Design the top of a 23 x 12 mm micro servo, which closes the gears and carries the servo in its frame. Take z from its lower joint face and x from the output axis; the case centre is at x -5.65. The frame's face is at z 1, with M2 screws at 28.3 x 7.1 about the case centre. Four M1.2 screws come from below at 20.7 x 9.7, tips at z 3.15. A round-ended lip, 10.76 wide and 1.6 high, its ends centred at x 0 and x -10.8, enters from below.

Inside turn a 10.45 mm output wheel up to z 4.15, and a 7.17 mm wheel at x -6.45 up to z 5.6, dished 3.2 wide down to z 5.2. Pins of 1.2 at x -6.45 and 1.0 at x -11.05 end at z 6.6. The gear on the 1.0 pin is 7.15 wide up to z 1.9, 5.3 up to z 3.5 and 2.78 up to z 5.6. A lug on the output, 1.5 wide, out to radius 4.55 and up to z 5.6, must stop at 90 degrees each way from +x under 0.31 N m. An 8 x 2 bearing starts at z 5.85. The arm, above z 8.4, pulls 31 N at z 11.25. Yearly need: 4,000.

Bearing seat and pin seats must agree, so they are cut in one set-up of a part milled from 6061-T6, then tapped and clear anodised.

The gear room is 10.8 wide, which leaves side walls of 0.6. Above the output wheel it narrows to a half-round pocket whose flat faces stop the lug. They touch over about 0.41 x 1.3, so 72 N gives some 135 MPa.

The bearing's seat rises into a 9 mm boss with a wall of less than 0.5. A press fit would strain it, so the seat is 8.02 and the ring is bonded. A 2.8 boss reaches down into the dished wheel and lengthens the grip on the 1.2 pin to 0.95: the pin enters by 1.25, of which lead-in and chamfer take 0.3.

The ears are 1 thick. A sideways pull of 31 N puts 31 x 10.25 / (2 x 7.1) = 22 N on each screw of one side, 2.65 from the wall: some 59 MPa at the root, which is blended R 0.5 on top. Each ear also has a 2 mm notch, and the motor end of the roof slopes.

CAD program (CadQuery, mm):

```python
"""Gear cover. Here z counts from the servo's bottom, with the lower joint face at z 19, and x from the case centre, with the output axis at x 5.65."""

import cadquery as cq

LENGTH, WIDTH, CORNER = 23, 12, 0.9
SEAM = 19
TOP = 26
BOSS_TOP = 27.25
TOP_CHAMFER = 0.4
SLOPE, SLOPE_SWEEP = 1.7, 45  # the cover falls away at the motor end, along a wide arc
BOSS_D, BOSS_EDGE, BOSS_ROOT, BOSS_HOLE = 9, 0.6, 0.5, 5.4
TAB_SPAN, TAB_Z, TAB_T, TAB_CORNER, TAB_EDGE, TAB_ROOT = 32, 20, 1, 2.2, 0.15, 0.5
MOUNT_X, MOUNT_Y, MOUNT_D = 28.3, 7.1, 2.5  # for M2 screws
NOTCH_W, NOTCH_X = 2, MOUNT_X / 2
LEAD_IN = 0.3
SMALL_LEAD_IN = 0.2
MOTOR_CENTRES, FINE_CENTRES, LAST_CENTRES = 4.35, 4.6, 6.45  # from the motor to the 1.2 pin, from there to the 1.0 pin, and from the 1.2 pin to the output
MOTOR_X = -5.15
MID_X = MOTOR_X + MOTOR_CENTRES
TOWER_X, OUT_X = MID_X - FINE_CENTRES, MID_X + LAST_CENTRES
MID_PIN_D = 1.2
TOWER_PIN_D = 1
PIN_PLAY = 0.01
SHIM_T = 0.1
END_PLAY = 0.05
THIRD_W = 1.3
STACK_TOP = 24.6
STUB_L = 0.9
THIRD_WHEEL_Z = STACK_TOP - THIRD_W
THIRD_TOP = THIRD_WHEEL_Z + STUB_L
UPPER_BEARING, UPPER_Z = (5, 8, 2), 24.85  # MR85
RING_T = 0.4
RING_RELIEF = 0.1
SEAT_D = UPPER_BEARING[1] + 0.02
LUG_W = 1.5
ROOM_R = 5.4
ROOM_TOP = 23.3
LOFT_R, LOFT_TOP, PAD_D, PAD_Z, PIN_SEAT_TOP = 3.9, STACK_TOP + SHIM_T + END_PLAY, 2.8, THIRD_TOP + SHIM_T + END_PLAY, 25.7
SEAT_MOUTH, SEAT_TOP = 8.3, UPPER_Z + UPPER_BEARING[2]
SCREW_X, SCREW_Y = 20.7, 9.7
SCREW_D = 1.2
SCREW_PITCH = 0.25
TAP_DEPTH = 3.8
TAP_DRILL_DEPTH = 4.6
COVER_SEATS = [(MID_X, PAD_Z, MID_PIN_D + PIN_PLAY), (TOWER_X, LOFT_TOP, TOWER_PIN_D + PIN_PLAY)]


def level(z):
    return cq.Workplane("XY", origin=(0, 0, z))


def oval(z, x0, x1, radius):
    return level(z).center((x0 + x1) / 2, 0).slot2D(x1 - x0 + 2 * radius, 2 * radius)


def rounded_block(z, length, width, height, corner):
    return level(z).rect(length, width).extrude(height).edges("|Z").fillet(corner)


def cover_tabs():
    """The plate of both tabs, with the blends up to the cover's ends."""
    blend = (
        level(TAB_Z)
        .rect(TAB_SPAN, 2 * WIDTH)
        .extrude(TAB_T)
        .union(rounded_block(TAB_Z + TAB_T, LENGTH, WIDTH, 2 * TAB_ROOT, CORNER))
        .edges(cq.selectors.BoxSelector(
            (-LENGTH / 2 - 1, -WIDTH / 2 - 1, TAB_Z + TAB_T - 0.1),
            (LENGTH / 2 + 1, WIDTH / 2 + 1, TAB_Z + TAB_T + 0.1),
        ))
        .fillet(TAB_ROOT)
        .intersect(level(TAB_Z + TAB_T).rect(TAB_SPAN, WIDTH - 2 * TAB_EDGE).extrude(TAB_ROOT))
    )
    tabs = (
        rounded_block(TAB_Z, TAB_SPAN, WIDTH, TAB_T, TAB_CORNER)
        .faces(">Z")
        .edges()
        .chamfer(TAB_EDGE)
        .copyWorkplane(level(TAB_Z + TAB_T))
        .rarray(MOUNT_X, MOUNT_Y, 2, 2)
        .cskHole(MOUNT_D, MOUNT_D + 2 * TAB_EDGE, 90)
    )
    notches = (
        level(TAB_Z)
        .pushPoints([(-TAB_SPAN / 2, 0), (TAB_SPAN / 2, 0)])
        .slot2D(TAB_SPAN - 2 * NOTCH_X + NOTCH_W, NOTCH_W)
        .extrude(TAB_T)
    )
    return tabs.cut(notches).union(blend)


ridge = SLOPE - LENGTH / 2
cover = rounded_block(SEAM, LENGTH, WIDTH, TOP - SEAM, CORNER).faces(">Z").edges().chamfer(TOP_CHAMFER)

# slope at the motor end
slope = (
    cq.Workplane("XZ")
    .polyline([(ridge + 1, TOP + 1), (ridge - SLOPE - 1, TOP + 1), (ridge - SLOPE - 1, TOP - SLOPE - 1)])
    .close()
    .revolve(360, (ridge + SLOPE_SWEEP, 0, 0), (ridge + SLOPE_SWEEP, 1, 0))
)
cover = (
    cover.cut(slope)
    .union(level(TOP).center(OUT_X, 0).circle(BOSS_D / 2).extrude(BOSS_TOP - TOP))
    .edges(">Z")
    .fillet(BOSS_EDGE)
    .edges(cq.selectors.BoxSelector((OUT_X - 1, -1, TOP - 0.1), (OUT_X + 1, 1, TOP + 0.1)))
    .fillet(BOSS_ROOT)
    .union(cover_tabs())
)

# gear room
cover = (
    cover.cut(oval(SEAM, MOTOR_X, OUT_X, ROOM_R).extrude(ROOM_TOP - SEAM))
    .faces("<Z")
    .edges(cq.selectors.BoxSelector((-10, -ROOM_R - 0.1, SEAM - 0.1), (10, ROOM_R + 0.1, SEAM + 0.1)))
    .chamfer(SMALL_LEAD_IN)
)

# room for the stop lug, and for the third wheel
stops = (
    level(ROOM_TOP)
    .center(OUT_X, 0)
    .circle(ROOM_R)
    .extrude(LOFT_TOP - ROOM_TOP)
    .cut(level(ROOM_TOP).center(OUT_X - LUG_W / 2 - ROOM_R, 0).rect(2 * ROOM_R, 2 * ROOM_R).extrude(LOFT_TOP - ROOM_TOP))
    .edges("|Z and <X")
    .fillet(LUG_W / 2)
    .union(oval(ROOM_TOP, TOWER_X, MID_X, LOFT_R).extrude(LOFT_TOP - ROOM_TOP))
    .union(level(ROOM_TOP).center(OUT_X, 0).circle(SEAT_MOUTH / 2).extrude(LOFT_TOP - ROOM_TOP))
)
cover = cover.cut(stops)

# this boss reaches into the third wheel, and lengthens the middle pin's seat
cover = cover.union(level(PAD_Z).center(MID_X, 0).circle(PAD_D / 2).extrude(LOFT_TOP - PAD_Z))
for x, mouth, diameter in COVER_SEATS:
    cover = (
        cover.copyWorkplane(cq.Workplane("YX", origin=(x, 0, mouth)))
        .pushPoints([(0, 0)])
        .cskHole(diameter, diameter + 2 * SMALL_LEAD_IN, 90, depth=PIN_SEAT_TOP - mouth)
    )

# bearing seat with its lead-in, relieved over the inner ring
relief_r = UPPER_BEARING[1] / 2 - 1.5 * RING_T
seat = (
    cq.Workplane("XZ", origin=(OUT_X, 0, 0))
    .polyline([
        (0, LOFT_TOP),
        (SEAT_MOUTH / 2, LOFT_TOP),
        (SEAT_D / 2, LOFT_TOP + LEAD_IN),
        (SEAT_D / 2, SEAT_TOP),
        (relief_r, SEAT_TOP),
        (relief_r, SEAT_TOP + RING_RELIEF),
        (BOSS_HOLE / 2, SEAT_TOP + RING_RELIEF),
        (BOSS_HOLE / 2, BOSS_TOP),
        (0, BOSS_TOP),
    ])
    .close()
    .revolve(360, (0, 0, 0), (0, 1, 0))
)
cover = cover.cut(seat)

# M1.2 threads
cover = cover.cut(level(SEAM).rarray(SCREW_X, SCREW_Y, 2, 2).circle(SCREW_D / 2).extrude(TAP_DEPTH))
cover = cover.cut(level(SEAM).rarray(SCREW_X, SCREW_Y, 2, 2).circle((SCREW_D - SCREW_PITCH) / 2).extrude(TAP_DRILL_DEPTH))

result = cover
```
